- Holds 20 mL of sample and feeds it to two upright membranes, 0.25 mm thick, each with 2.5 cm² or more exposed. The last 30 to 80 µL must stay behind.
- Datum: top of the support ring below, z = 0, 28.8 mm across.
- The ring's slot takes the lower end: 6.74 × 23.7 mm at the top, broad sides closing 3° each, floor at z = −20. It squeezes the membranes to 0.17 mm.
- Two keys stand on the ring: 13 × 1.3 × 0.9 mm, flanks 10°, outer edges 5.3 mm from centre. Barbs 2 mm wide at the slot's ends reach within 11.3 mm of the axis, catching at z = −19.1.
- Cap: 31 × 2 mm two-start thread, seat at z = 45, lip 26.6 mm across, reaching z = 40.7.
- Air rising inside the ring, up to 11 mm from the axis, must escape at z = 0.
- 20 bar at the bottom; rotors swing out or stand at 25 to 45°, the latter with the scale outward.
- Visible level; 70% ethanol. 1,000,000 yearly.

One clear polycarbonate moulding forms reservoir, floor and chamber, so no joint lies between sample and membranes.

The chamber is 6.4 mm thick at the top and shares the slot's 3° taper. With a membrane on each side it wedges to the wanted squeeze. Its window frames are 1 mm thick and its narrow ends 1.6 mm. The support takes the pressure, so these walls can stay thin.

Each window exposes 2.9 cm² and stops 1 mm above the channel's floor. The pocket left is 20.0 × 2.46 × 1 mm, or 49 µL. The windows' lower corners are blind, to keep liquid there in an angle rotor.

The floor falls 5° to the slot, and ramps of 66° stand at the slot's ends. A 25° rotor needs more than 65° to drain.

Grooves take the keys with their outer flanks bearing, and notches take the barbs. Two shallow notches under the shoulder let air out. The bore flares over its top 3 mm to lead the cap's lip in. Sunk ticks mark the volumes.

The model, in build123d:

```python
"""Body; z = 0 is the shoulder that rests on the support ring, here called the sleeve."""

from math import radians, tan
from build123d import *

BARREL_D = 28.8
DRAFT = tan(radians(0.6))
LEAD_L = 0.5
BODY_H, BORE_D = 45, 25.6
FLOOR_T, FLOOR_FALL, FLOOR_R = 2, 5, 0.6
RAMP_LOW, RAMP_ANGLE = -1, 66  # steep enough to drain in a rotor of 25 degrees
THREAD_D, PITCH, STARTS, TURNS = 31, 2, 2, 1.75  # cap thread to no standard, right hand
LEAD = PITCH * STARTS
THREAD_TOP, RIM_D = 44.2, 29.3
THREAD_LOW = THREAD_TOP - TURNS * LEAD
BARREL_H = THREAD_LOW - LEAD_L
FLARE_L, FLARE_W = 3, 0.35  # the mouth leads the cap's lip in and leaves its root free
VENT_W, VENT_DEPTH, VENT_L = 3, 0.3, 4.5  # notches that let air out of the sleeve
CHAMBER_H, CHAMBER_T, CHAMBER_W = 20, 6.4, 23.6
TAPER = 3  # degrees a side, shared with the sleeve
FRAME_T, POST_T, FOOT_EDGE = 1, 1.6, 0.25  # walls round the channel, whose slot of 4.5 admits a 200 microlitre tip
WINDOW_TOP, WINDOW_R = -1.8, 0.6  # about 3 cm2 a side
POCKET_H = 1  # dead stop of 50 microlitres in a swinging bucket
CORNER_W, CORNER_H, CORNER_R = 4, 8.1, 5.5  # blind corners keep as much in a rotor of 25 to 45 degrees
POCKET_LOW = FRAME_T - CHAMBER_H
WINDOW_LOW = POCKET_LOW + POCKET_H
TICK_W, TICK_DEPTH = 0.4, 0.25
CHAMBER_TICKS = {0.2: -16, 0.5: -12.6, 0.75: -10.2, 1: -7.9}
MIDDLE_TICKS = {2.5: 3.1, 7.5: 12.8, 12.5: 22.2, 17.5: 31.6}
SIDE_TICKS = {5: 8, 10: 17.5, 15: 26.9, 20: 36.2}  # the 20 mL ticks lie under the cap
SHORT_TICKS = (10, 15)  # these are short on the left
TICK_L, SHORT_TICK_L, SIDE_TICK_X, TICK_MARGIN = 3.2, 0.8, 3.2, 0.4
END_PLAY, SLOT_R = 0.06, 0.3  # close at the chamber's narrow ends, whose posts lean on the sleeve in the spin
KEY_X, KEY_W, KEY_L, KEY_H, KEY_LEAN, KEY_PLAY = 5.3, 1.3, 13, 0.9, 10, 0.15  # keys tie the top of the sleeve, on both sides of its slot, into the body's floor
ARM_W = 2
BARB_LOW, BARB_H, BARB_DEPTH, BARB_PLAY = -19.1, 1.2, 0.3, 0.15  # the sleeve's barbs snap into the chamber's foot
STANDING = (Align.CENTER, Align.CENTER, Align.MIN)


def bore_r(z):
    """Radius inside the reservoir."""
    return BORE_D / 2 + (z - FLOOR_T) * DRAFT


def frame_x(z):
    """Half thickness of the chamber, over its window frames."""
    return CHAMBER_T / 2 + z * tan(radians(TAPER))


def end_y(z):
    """Half width of the chamber, over its narrow ends."""
    return CHAMBER_W / 2 + z * DRAFT


def channel_y(z):
    """Half width of the channel and the windows."""
    return end_y(z) - POST_T


def mirrored(*half):
    """The corners of a symmetric outline, from those of its right half."""
    return [*half, *((-u, v) for u, v in reversed(half))]


def make_body_room():
    """What the sample fills: reservoir, slot, channel and pocket."""
    reach = BARREL_D / 2
    slot_x, ramp_y = frame_x(FLOOR_T) - FRAME_T, channel_y(RAMP_LOW)
    with BuildPart() as room:
        with BuildSketch(Plane.XZ):
            Polygon((0, POCKET_LOW), (bore_r(POCKET_LOW), POCKET_LOW), (bore_r(BODY_H - FLARE_L), BODY_H - FLARE_L),
                    (bore_r(BODY_H) + FLARE_W, BODY_H), (0, BODY_H), align=None)
        revolve(axis=Axis.Z)
        # Seen from the front: the floor falls to the tapered channel
        with BuildSketch(Plane.XZ):
            Polygon(*mirrored((frame_x(POCKET_LOW) - FRAME_T, POCKET_LOW), (slot_x, FLOOR_T),
                              (reach, FLOOR_T + (reach - slot_x) * tan(radians(FLOOR_FALL))), (reach, BODY_H)), align=None)
        extrude(amount=reach, both=True, mode=Mode.INTERSECT)
        # Seen from the side: the ramps that drain into the channel in an angle rotor, with the scale outward
        with BuildSketch(Plane.YZ):
            Polygon(*mirrored((channel_y(POCKET_LOW), POCKET_LOW), (ramp_y, RAMP_LOW),
                              (reach, RAMP_LOW + (reach - ramp_y) * tan(radians(RAMP_ANGLE))), (reach, BODY_H)), align=None)
        extrude(amount=reach, both=True, mode=Mode.INTERSECT)
        wall = room.faces().sort_by(SortBy.AREA)[-1]
        fillet(wall.edges().filter_by(lambda e: e.bounding_box().max.Z < BODY_H / 2), FLOOR_R)
    return room.part


def window_outline(border=0):
    """A window seen from the side, or with a border its membrane; the chamber's lower corners stay blind."""
    corner_top = WINDOW_LOW + CORNER_H
    with BuildSketch() as outline:
        Polygon(*mirrored((channel_y(WINDOW_LOW) - CORNER_W, WINDOW_LOW), (channel_y(corner_top), corner_top),
                          (channel_y(WINDOW_TOP), WINDOW_TOP)), align=None)
        fillet(outline.vertices().group_by(Axis.Y)[-1], WINDOW_R)
        fillet(outline.vertices().group_by(Axis.Y)[0], CORNER_R)
        if border:
            offset(amount=border)
    return Plane.YZ * outline.sketch


def make_windows(reach):
    """The opening through both broad faces of the chamber."""
    with BuildPart() as windows:
        extrude(window_outline(), amount=reach, both=True)
    return windows.part


def make_keys(play=0):
    """The two keys on the sleeve, or with play their grooves in the body; the outer flanks bear."""
    with BuildPart() as keys:
        with BuildSketch():
            with PolarLocations(KEY_X, 2):
                RectangleRounded(KEY_W + play, KEY_L + 2 * play, SLOT_R, align=(Align.MAX, Align.CENTER))
        extrude(amount=KEY_H + play, taper=KEY_LEAN)
    return keys.part


def make_vents():
    """Two notches under the shoulder, from the sleeve's hollows to the open air."""
    with BuildPart() as vents:
        with PolarLocations(BARREL_D / 2, 2):
            Box(2 * VENT_L, VENT_W, VENT_DEPTH, align=STANDING)
    return vents.part


def make_ticks():
    """The scale's ticks, as the skin that they take from the barrel and from the chamber's front end."""
    with BuildPart() as ticks:
        with BuildSketch(Plane.XZ):
            with Locations(*((0, z) for z in MIDDLE_TICKS.values())):
                Rectangle(TICK_L, TICK_W)
            for ml, z in SIDE_TICKS.items():
                with Locations((SIDE_TICK_X, z)):
                    Rectangle(TICK_L, TICK_W, align=(Align.MIN, Align.CENTER))
                with Locations((-SIDE_TICK_X, z)):
                    Rectangle(SHORT_TICK_L if ml in SHORT_TICKS else TICK_L, TICK_W, align=(Align.MAX, Align.CENTER))
        extrude(amount=THREAD_D / 2)
        Cylinder(BARREL_D / 2 - TICK_DEPTH, BARREL_H, align=STANDING, mode=Mode.SUBTRACT)
        for z in CHAMBER_TICKS.values():
            with Locations((0, -end_y(z), z)):
                Box(2 * (frame_x(z) - TICK_MARGIN), 2 * TICK_DEPTH, TICK_W)
    return ticks.part


def make_barbs(play=0):
    """The sleeve's two barbs, or with play their notches in the body: a square catch below, a ramp above."""
    low, high = BARB_LOW - play, BARB_LOW + BARB_H + play
    tip, root = end_y(BARB_LOW) - BARB_DEPTH - play / 3, end_y(high) + END_PLAY
    with BuildPart() as barbs:
        with BuildSketch(Plane.YZ):
            Polygon((tip, low), (root, low), (root, high), (tip, BARB_LOW + LEAD_L + play), align=None)
            mirror(about=Plane.YZ)
        extrude(amount=ARM_W / 2 + play, both=True)
    return barbs.part


with BuildPart() as body:
    # Chamber
    for z in (-CHAMBER_H, 0):
        with BuildSketch(Plane.XY.offset(z)):
            Rectangle(2 * frame_x(z), 2 * end_y(z))
    loft(ruled=True)
    chamfer(body.edges().group_by(Axis.Z)[0], FOOT_EDGE)
    # Barrel and threaded neck
    with BuildSketch(Plane.XZ):
        Polygon((0, 0), (BARREL_D / 2, 0), (BARREL_D / 2, BARREL_H),
                (THREAD_D / 2, THREAD_LOW), (THREAD_D / 2, THREAD_TOP), (RIM_D / 2, BODY_H), (0, BODY_H), align=None)
    revolve(axis=Axis.Z)
    # Flat across the thread, so that the gate below it is trimmed flush with the barrel
    split(bisect_by=Plane.YZ.offset(BARREL_D / 2), keep=Keep.BOTTOM)
    for cut in (make_body_room(), make_windows(CHAMBER_T), make_barbs(BARB_PLAY), make_keys(KEY_PLAY),
                make_vents(), make_ticks()):
        add(cut, mode=Mode.SUBTRACT)

result = body.part
```
